Between a robot's roll reducer and its wrist we need a hollow link that turns with the reducer's output. The output's face is zero; the wrist's face lies 162 mm forward.

The output is 75.96 mm in diameter, with twelve M4 threads, 8 mm deep, on a 57 mm circle. The reducer's input sleeve, 35.1 mm in diameter, turns inside it and stands 1 mm in front of zero. Around it, standing still, are the reducer's 90 mm body, up to 4 mm behind zero, and its 115 mm flange, up to 12 mm behind, with twelve M4 cap screw heads on a 102 mm circle, up to 8 mm behind. Cover that gap against dust.

The wrist has a round plug, 87.96 mm in diameter and 8 mm long, four M6 screws at ±16 mm across and ±53 mm up, which reach 15 mm into the link, and two 5 mm dowels at ±56 mm up, which stand out 6 mm. A 27 mm shaft runs through the middle. The casting behind the reducer has a dimple on top; one on the link must stand in line with it at the joint's zero.

Bending peaks at 250 N m and torsion at 45 N m. Keep it light. 40 a year.

Everything here is round about one axis, so I turn and bore it from 6061-T6, which saves a pattern and a core.

At the rear an 18 mm thick floor takes the output in a 76 mm recess, 3 mm deep. M4 × 25 screws go through it and get 7 mm of thread. At 250 N m the hardest-loaded one sees 4 × 250 / (12 × 0.057) = 1.5 kN, well below its preload of 4 kN. Each screw's 14.9 mm of the floor, 23.5 mm from the wall, then bends at about 1,460 × 23.5 / (14.9 × 18² / 6) = 43 MPa. The holes are 4.5 mm, which leaves the heads' 6.5 mm faces 17.3 mm² each: 4 kN presses on the aluminium with 231 MPa, below its yield of 275 MPa. With 5 mm holes it would be about 295 MPa. The screws are tightened to 3 N m. A 38 mm hole passes the shaft and clears the reducer's input sleeve by 1.45 mm all round.

A thin skirt, 110 mm inside, runs back over the reducer's body and stops 1 mm short of its fixed flange. It clears the screw heads on that flange by 0.5 mm.

The barrel is 116 mm outside and at the wrist's end 88 mm inside, so the wrist's plug centres in it. Toward the wrist it widens to 130 mm, which gives the M6 threads metal on both sides. Since the plug already centres the wrist, both dowels get slots and only set the angle. Both ends are drilled on the mill, and the outside is painted.

To keep it light, the bore opens to 104 mm from 30 mm behind the wrist's face, over a 45° slope that a boring bar can follow, and stays so wide back to the floor. The link weighs 1.7 kg, and at 250 N m its 6 mm wall sees 4.6 MPa. With 88 mm all the way and a 38 mm floor it would weigh 2.7 kg, for a 14 mm wall that sees only 2.4 MPa.

The model, in CadQuery:

```python
"""Forearm tube. Its axis is z, which runs back toward the reducer, and up is -y.
The output's face, the brief's zero, lies at z = -316, and the wrist's face at z = -478."""

import cadquery as cq

LEAD_IN = 0.5  # chamfer on shaft ends, spigots and seats
SLIP = 0.04  # a spigot in its seat
DOWEL_SLOT = 0.5  # a dowel's slot allows so much to each side, along the line to the other dowel
PITCH = {3: 0.5, 4: 0.7, 5: 0.8, 6: 1, 8: 1.25, 10: 1.5, 12: 1.75, 16: 2, 20: 2.5}
MARK = (3, 1)  # two such dimples, one on each link, stand in line at the zero of an axis
FOREARM = 600
NECK_FRONT = -295
ROLL_OUT = (76, 21)
ROLL_OUT_HOLES = (57, 12)  # pitch circle and count
TUBE_BACK, TUBE_OD, TUBE_ID, TUBE_FLOOR = NECK_FRONT - 10, 116, 88, -334
TUBE_ROOM = (104, 30)  # the wider bore that saves weight: its diameter, and how far behind the wrist's face it begins
WRIST_BACK = 122
WRIST_SCREWS = [(-16, -53), (-16, 53), (16, -53), (16, 53)]
WRIST_DOWELS = [(0, 56), (0, -56)]

TUBE_FRONT = WRIST_BACK - FOREARM
ROLL_FACE = NECK_FRONT - ROLL_OUT[1]

front, face, skirt = TUBE_FRONT, ROLL_FACE, TUBE_OD - 6
room, mouth = TUBE_ROOM
slope = (room - TUBE_ID) / 2  # 45 degrees, for the boring bar
c = LEAD_IN

# Half the section, with its square outer corners chamfered
section = [
    (TUBE_ID / 2, front + c),
    (TUBE_ID / 2 + c, front),
    (130 / 2 - c, front),
    (130 / 2, front + c),
    (130 / 2, front + 6),
    (126 / 2, front + 18),
    (TUBE_OD / 2, front + 34),
    (TUBE_OD / 2, TUBE_BACK - c),
    (TUBE_OD / 2 - c, TUBE_BACK),
    (skirt / 2 + c, TUBE_BACK),
    (skirt / 2, TUBE_BACK - c),
    (skirt / 2, face + 3),
    (ROLL_OUT[0] / 2 + c, face + 3),
    (ROLL_OUT[0] / 2, face + 3 - c),
    (ROLL_OUT[0] / 2, face),
    (38 / 2 + c, face),
    (38 / 2, face - c),
    (38 / 2, TUBE_FLOOR + c),
    (38 / 2 + c, TUBE_FLOOR),
    (room / 2, TUBE_FLOOR),
    (room / 2, front + mouth + slope),
    (TUBE_ID / 2, front + mouth),
]
tube = cq.Workplane("XZ").polyline(section).close().revolve(360, (0, 0), (0, 1))

# Screw holes for the roll output
radius, count = ROLL_OUT_HOLES[0] / 2, ROLL_OUT_HOLES[1]
tube = (
    tube.copyWorkplane(cq.Workplane("XY", origin=(0, 0, face)))
    .polarArray(radius, 0, 360, count)
    .circle(4.5 / 2)
    .cutBlind(TUBE_FLOOR - face - 1)
)

# Threads for the wrist, drawn at their major diameter and drilled three pitches deeper
size, depth = 6, 18
pitch = PITCH[size]
wrist_face = cq.Workplane("XY", origin=(0, 0, front))
tube = (
    tube.copyWorkplane(wrist_face)
    .pushPoints(WRIST_SCREWS)
    .circle(size / 2)
    .cutBlind(depth)
    .copyWorkplane(wrist_face)
    .pushPoints(WRIST_SCREWS)
    .circle((size - pitch) / 2)
    .cutBlind(depth + 3 * pitch)
)

# Where a pilot locates the piece, both dowels sit in slots
width = 5 + SLIP
tube = (
    tube.copyWorkplane(wrist_face)
    .pushPoints(WRIST_DOWELS)
    .slot2D(width + 2 * DOWEL_SLOT, width, 90)
    .cutBlind(7 + 0.5)
)

# A synchronisation mark, which shows in which turn of its motor an axis stands
mark_d, mark_depth = MARK
dimple = (
    cq.Workplane("XY", origin=(0, -TUBE_OD / 2, face - 2))
    .polyline([(0, -1), (mark_d / 2, -1), (mark_d / 2, mark_depth), (0, mark_depth + 0.3 * mark_d)])
    .close()
    .revolve(360, (0, 0), (0, 1))
)

result = tube.cut(dimple)
```
